- Job: a fixed axle for one driven roller in a machinery skate. It must also stop the two plates that hold it from spreading. Distances run outward from the inner plate's inner face.
- Inner plate: 0 to 20 mm, bored 28 mm.
- Outer plate: 186 to 198 mm, hole 35.2 mm.
- Two bearings of 35 mm bore lie at 22.7 to 50.7 and 155.3 to 183.3 mm. Support rings of 35 mm bore sit outside them; the outer one, 2.5 mm thick as drawn, is picked from 0.5 to 3 mm to take up the welded frame's scatter.
- Worst load: 38 kN on the inner bearing, from machine weight and gear teeth together, and 20 kN on the outer.
- Room: 35 mm behind the inner plate within a radius of 23 mm; 8 mm outside the outer plate, where a handle hangs.
- A fitter must draw it outward with hand tools.
- Yearly need: 1,200.

Taking the plates' middles as supports, the inner one carries 34.9 kN. The moment under the inner bearing is 34.9 kN × 26.7 mm = 930 N m. In a 35 mm body that is about 222 MPa, so I choose 42CrMo4, turned and ground.

The axle steps down outward to inward, so it slides in from outside. The body is 34.98 mm for the bearings and ends in a shoulder against the inner plate at 20 mm. A 27.96 mm seat fills that plate's bore. Behind it, 30 mm of M20 thread takes a washer and lock nut within the room given.

A head of 48 × 4 mm bears on the outer plate, so the tightened nut ties both plates together where their outward faces stand 178 mm apart. In a frame welded up to 2 mm narrower, the shoulder seats first and the head stands as much as 2 mm clear, so the plates could spread that far. So the fitter seats the shoulder, measures the gap and fills it with shim rings of 35 × 45 mm under the head, rounded up to the next 0.1 mm, before tightening the nut; with 2 mm of them the head ends 6 mm outside the plate. The head stays inside the 8 mm limit because its 14 mm hexagon socket is sunk into the axle. A relief of 16.4 mm diameter and 4 mm width separates thread from seat.

The head lies flat on the plate, and a smooth socket alone would give a fitter nothing to draw the axle out by. The floor of the socket's bore therefore has an M10 thread, 20 mm deep, for a puller screw, used with the nut off and the handle swung up. Its hole reaches under the outer bearing, where the moment is 23.1 kN × 22.7 mm = 524 N m and the stress about 125 MPa, well below that at the inner one.

The part in build123d (millimetres):

```python
"""Axle. Its head ties the outer plate to the inner one against the roller's side thrust."""

from build123d import *

HEAVY = 20
CHASSIS_W = 616
GEAR_WALL_X = 110
LEAD_IN = 0.5
PRESS = 0.02
SLIP = 0.04
ROLLER_BEARING = (35, 72, 28)
AXLE_SEAT = 28
AXLE_HEAD = (48, 4)  # in a frame welded narrow, shim rings fill the gap under it
AXLE_L = CHASSIS_W / 2 - GEAR_WALL_X
AXLE_THREAD = 20
AXLE_TAIL = 30
AXLE_RELIEF = (16.4, 4)
AXLE_KEY = (14.1, 12, 14)
AXLE_PULL = (10, 20, 8.5, 23)  # M10 for a puller screw, in the socket's floor: diameter and depth of the thread, then of its tap drill
CUT = Mode.SUBTRACT


def turned(*points):
    """The half section (r, z) of a round piece."""
    with BuildSketch(Plane.XZ) as half:
        Polygon(*points, align=None)
    return half.sketch


AXLE = (AXLE_SEAT - SLIP, HEAVY, ROLLER_BEARING[0] - PRESS, AXLE_HEAD)


def spindle(seat, shoulder, body, head):
    """Turned from outside by its hexagon socket, into a nut behind the inner plate."""
    thread, neck, c = AXLE_THREAD / 2, AXLE_RELIEF[0] / 2, LEAD_IN
    high, top, rim = AXLE_RELIEF[1], AXLE_L + (head[1] if head else 0), (head[0] if head else body) / 2
    with BuildPart() as pin:
        revolve(turned((0, -AXLE_TAIL), (thread - 1.5, -AXLE_TAIL), (thread, 1.5 - AXLE_TAIL), (thread, 0), (neck, 0), (neck, high), (seat / 2 - c, high), (seat / 2, high + c),
                       (seat / 2, shoulder), (body / 2 - c, shoulder), (body / 2, shoulder + c), *([(body / 2, AXLE_L), (rim, AXLE_L)] if head else []), (rim, top - c), (rim - c, top), (0, top)))
        with BuildSketch(Plane.XY.offset(top)):
            RegularPolygon(AXLE_KEY[0] / 2, 6, major_radius=False)
        extrude(amount=-AXLE_KEY[1], mode=CUT)
        with Locations((0, 0, top)):
            Hole(AXLE_KEY[2] / 2, AXLE_KEY[1] + 3)
        d, deep, core, end = AXLE_PULL
        floor = top - AXLE_KEY[1] - 3
        revolve(turned((0, floor), (d / 2, floor), (d / 2, floor - deep), (core / 2, floor - deep), (core / 2, floor - end), (0, floor - end - 0.3 * core)), mode=CUT)
    return pin.part


result = spindle(*AXLE)
```
